A cleaning robot's waste-water tank needs a cover that staff lift off with one wet hand, and that seals under a vacuum of 0.1 bar. The tank's neck is an upright oblong, 144 by 200 mm outside with 68 mm corner radii, around a mouth of 124 by 180 mm; a 4 mm foam gasket lies on its rim. The neck stands clear for 26 mm below the rim, and 35 mm is free above it; there is dirty water and detergent inside, and 400 covers are made a year.

The vacuum can do the clamping: 0.01 MPa over the mouth's 19,400 mm² is about 190 N, so latches are left out. With the blower off, the cover simply lifts away.

It is one shell of ABS, vacuum formed from sheet, which needs only a simple tool at this volume. A skirt goes round the neck with at least 2 mm to spare on each side, 3 mm at its foot, and centres the cover. It reaches 18 mm below the gasket's top, 14 mm of it beside the neck, and its sides spread by 4° so that it leaves the tool.

A hollow ridge, 24 by 120 mm at its top and 18 mm high, is the handle. Cover and gasket together stand 25 mm above the rim. As a flat plate held at its edges, the 3 mm top would see about 8 MPa under the vacuum, well within what ABS bears.

CAD program (build123d, mm):

```python
"""Tank cap. Lies on the waste tank's neck, where the vacuum draws it tight."""

import math
from build123d import *

CUT = Mode.SUBTRACT
LID_WALL = 3
MANHOLE = (144, 200)
MANHOLE_R = 68
CAP_SKIRT = 18


def rounded(corners, radius=0):
    """A polygon; a corner's third number is its radius."""
    with BuildSketch() as sketch:
        with BuildLine():
            Polyline(*[c[:2] for c in corners], close=True)
        make_face()
        for c in corners:
            if r := (c[2] if len(c) > 2 else radius):
                fillet(sketch.vertices().sort_by_distance((*c[:2], 0))[0], r)
    return sketch.sketch


def both(half):
    """The corners of an outline that is symmetric in x, from its right half."""
    return [*half, *[(-c[0], *c[1:]) for c in reversed(half)]]


def rim(part, plane):
    """The edges that lie in a plane."""
    return [e for e in part.edges() if all(abs(plane.to_local_coords(e @ t).Z) < 0.01 for t in (0, 0.3, 0.7))]


def mound(plane, outline, depth, taper, radius, wall=0):
    """A pad whose rounded face lies in the plane and whose sides spread out behind it; with a wall, the room in it."""
    inset = wall * math.tan(math.radians(45 - taper / 2)) - (depth - wall) * math.tan(math.radians(taper))
    with BuildPart() as part:
        with BuildSketch(plane.offset(-depth)):
            add(outline)
            offset(amount=-inset)
        extrude(amount=depth - wall, dir=plane.z_dir, taper=taper)
        fillet(rim(part, plane.offset(-wall)), radius - wall)
    return part.part


def oblong(size, radius, y=0):
    return rounded(both([(size[0] / 2, y - size[1] / 2), (size[0] / 2, y + size[1] / 2)]), radius)


def manhole(grow=0):
    """The outline of the waste tank's neck."""
    return oblong([size + 2 * grow for size in MANHOLE], MANHOLE_R + grow)


def cap_form(wall=0):
    """z = 0 lies on the gasket; the ridge is the handle."""
    with BuildPart() as part:
        add(mound(Plane.XY.offset(LID_WALL), manhole(LID_WALL + 1.5), 40, 4, 6, wall))
        add(mound(Plane.XY.offset(LID_WALL + 18), oblong((24, 120), 10), 24, 10, 6, wall))
    return part.part


with BuildPart() as part:
    add(cap_form())
    add(cap_form(LID_WALL), mode=CUT)
    split(bisect_by=Plane.XY.offset(-CAP_SKIRT))

result = part.part
```
